Three push keys sit in a row on top of our portable tester, 18 mm apart, all the same. Each passes a finger's push to a small switch on the circuit board below. They should feel soft and not rattle.

Heights are measured up from the tip of the switch's button. The button is 3.5 mm across, needs 1.6 N and moves 0.25 mm; its own dome pushes it back. The housing's top lies between 2.6 and 5.0 mm. Its hole is 15 mm square at the top, with 1.3 mm corners, and narrows to 14.7 mm at the underside. The switch's body, 6 mm square, ends 1.5 mm below the tip of the button.

The key must not fall out upward, and the housing must never hold the switch down. A pressed key should still be felt above the surface. Shops are dusty. We need 4,500 a year.

Silicone gives a soft key that doesn't click against the housing, and compression moulding forms it in one piece.

The key is 14.2 mm square, so it has a little over 0.2 mm on each side at the narrow end of the hole. It stands 0.8 mm proud, far more than the 0.25 mm stroke, because the stem gives too. In silicone of 50 Shore A, with a modulus of about 2.5 MPa, its 4.2 mm length and mean section of 13.5 mm² shorten under 1.6 N by 1.6 × 4.2 / (13.5 × 2.5) = 0.20 mm. The pressed key so sinks 0.45 mm and stays about 0.35 mm above the surface. A key only 0.3 mm proud, with its shorter stem, would sink 0.43 mm and end 0.13 mm below the surface.

A flange 16.6 mm square and 1 mm thick keeps it in. It overlaps the hole by almost 1 mm on each side and leaves 1.4 mm to the next key's flange. Its upper face lies 0.4 mm below the housing, so even a slightly tall key doesn't load the switch.

Inside, the key is hollow with walls and roof of 1.6 mm, because thick rubber takes longer to cure. A central stem reaches down to the button. It is 4 mm across at its end, to cover the 3.5 mm button, and thickens toward the roof so that it leaves the mould.

The part in build123d (millimetres):

```python
"""Key."""

import math
from build123d import *

HEIGHT = 52
WALL = 2.4  # of the housing
DRAFT = 1
RIB_DRAFT = 0.5
KEY_W = 14.2
KEY_R = 1
KEY_PROUD = 0.8  # more than the switch's stroke and the give of the stem
KEY_EDGE_R = 0.4
KEY_FLANGE, KEY_FLANGE_T, KEY_WALL, KEY_STEM_D = 16.6, 1, 1.6, 4  # underside of a key
KEY_PLAY = 0.4  # over its flange, so that the shell never holds a switch down
BOARD_TOP = 42
TACT_H = 5
KEY_Z = BOARD_TOP + TACT_H
STANDING = (Align.CENTER, Align.CENTER, Align.MIN)
CUT = Mode.SUBTRACT


def tan(degrees):
    return math.tan(math.radians(degrees))


def both(half):
    return -half, half


def block(x, y, z, mode=Mode.ADD):
    """A box between two limits on each axis."""
    with Locations((sum(x) / 2, sum(y) / 2, sum(z) / 2)):
        Box(abs(x[1] - x[0]), abs(y[1] - y[0]), abs(z[1] - z[0]), mode=mode)


def drafted(x, y, z, taper, radius=0, mode=Mode.ADD):
    """A block that has its sizes at z[0] and narrows by the taper toward z[1]."""
    with BuildPart(mode=Mode.PRIVATE) as prism:
        block(x, y, z)
        if radius:
            fillet(prism.edges().filter_by(Axis.Z), radius)
        if taper:
            draft(prism.faces().filter_by(Axis.Z, reverse=True), Plane((0, 0, z[0]), z_dir=(0, 0, z[1] - z[0])), taper)
    add(prism.part, mode=mode)


def post(d, x, y, z, taper=-RIB_DRAFT, mode=Mode.ADD):
    """A drafted round boss or cored hole that has its diameter at z[0]."""
    high = abs(z[1] - z[0])
    with Locations(Plane((x, y, z[0]), z_dir=(0, 0, z[1] - z[0]))):
        Cone(d / 2, d / 2 - high * tan(taper), high, align=STANDING, mode=mode)


top, flange = HEIGHT + KEY_PROUD - KEY_Z, HEIGHT - WALL - KEY_PLAY - KEY_Z
with BuildPart() as key:
    drafted(both(KEY_W / 2), both(KEY_W / 2), (flange, top), DRAFT, KEY_R)
    fillet(key.faces().sort_by(Axis.Z)[-1].edges(), KEY_EDGE_R)
    drafted(both(KEY_FLANGE / 2), both(KEY_FLANGE / 2), (flange - KEY_FLANGE_T, flange), 0, KEY_R)
    drafted(both(KEY_W / 2 - KEY_WALL), both(KEY_W / 2 - KEY_WALL), (flange - KEY_FLANGE_T, top - KEY_WALL), DRAFT, KEY_R, CUT)
    post(KEY_STEM_D, 0, 0, (0, top - KEY_WALL), -2 * DRAFT)

result = key.part
```
